A 3 mm line runs from a winch over a wheel at the front of a survey boat's deck and drops straight down to a sound velocity probe. The wheel turns on a fixed 10 mm stainless bolt between two hood sides 54 mm apart; from the bolt's axis the line must fall 37.5 mm ahead, the hood's roof is 67 mm above and the deck's top 50 mm below. The deck ends 60 mm behind the axis; the 8 mm foot plate on it runs on under the wheel, with a slot 24 mm wide and 44 mm long under the axis and a 7 mm hole for the falling line. The winch's drum is 82 mm wide, in line with the wheel and 475 mm behind it. The winch can pull 190 N at about 0.3 m/s, everything is wet with salt water and can't be greased, and 12 wheels are needed a year.

Salt water and no grease call for a wheel that is its own bearing. Acetal runs on stainless steel and doesn't corrode. At this number it is turned from a slug, with bore, rim and groove cut in one chucking so that they run true to each other.

The groove's floor has a radius of 36 mm, which puts the centre of the 3 mm line 37.5 mm ahead of the axis. The groove is 6 mm deep, and widens evenly from 4 mm at its floor to 10 mm at the rim. From the ends of the drum the line comes in 4.8° askew, and shifts 1.6 mm sideways over the 19 mm that it runs between the groove's walls; a straight groove of 4 mm would give it 0.5 mm at each side, and it would chafe on the rim's edge. The flare still leaves it 1.9 mm at the rim, where the groove's edges are rounded to 1 mm. The groove alone doesn't hold a slack line, which can lift out, as the roof is 25 mm above the rim. The hood's designer is therefore asked for a 6 mm stainless keeper pin from side to side, 47 mm straight above the axis, which leaves 2 mm over the rim, less than the line's thickness. The rim is 84 mm across and the disc 16 mm thick, which leaves 4 mm at each side over the foot's slot.

A 22 mm hub, 53.4 mm long, centres the disc between the hood's sides with 0.6 mm of play. The line turns through 90°, so the 10.2 mm bore carries 190 × 1.41 = 269 N, or 0.5 MPa.

CAD program (OpenSCAD, mm):

```openscad
// Sheave.

$fn = 192;

SKIN = 3;
PIN_HOLE = 10.2;
DAVIT_HALF = 30;
SHEAVE_R = 36;
SHEAVE_T = 16;
SHEAVE_RIM = 42;
SHEAVE_HUB = 22;
SHEAVE_GROOVE = 4;  // at its floor
SHEAVE_MOUTH = 10;  // the groove at the rim, for a line that comes in askew
SHEAVE_EDGE = 1;  // rounding of the groove's edges

SHEAVE_HALF = DAVIT_HALF - SKIN - 0.3;

module sheave() {
    // slope of the groove's flank, and the centre of its edge's rounding
    slope = atan2((SHEAVE_MOUTH - SHEAVE_GROOVE) / 2, SHEAVE_RIM - SHEAVE_R);
    edge_r = SHEAVE_RIM - SHEAVE_EDGE;
    edge_z = SHEAVE_MOUTH / 2 + SHEAVE_EDGE * (1 - sin(slope)) / cos(slope);
    steps = 16;

    // upper half of the outline, as (radius, z)
    side = concat(
        [
            [PIN_HOLE / 2, SHEAVE_HALF],
            [SHEAVE_HUB / 2, SHEAVE_HALF],
            [SHEAVE_HUB / 2, SHEAVE_T / 2],
            [SHEAVE_RIM, SHEAVE_T / 2]
        ],
        [
            for (i = [0:steps])
                let (a = (slope - 90) * i / steps)
                [edge_r + SHEAVE_EDGE * cos(a), edge_z + SHEAVE_EDGE * sin(a)]
        ],
        [[SHEAVE_R, SHEAVE_GROOVE / 2]]
    );

    rotate_extrude()
        polygon(concat(
            side,
            [for (i = [len(side) - 1:-1:0]) [side[i][0], -side[i][1]]]
        ));
}

sheave();
```
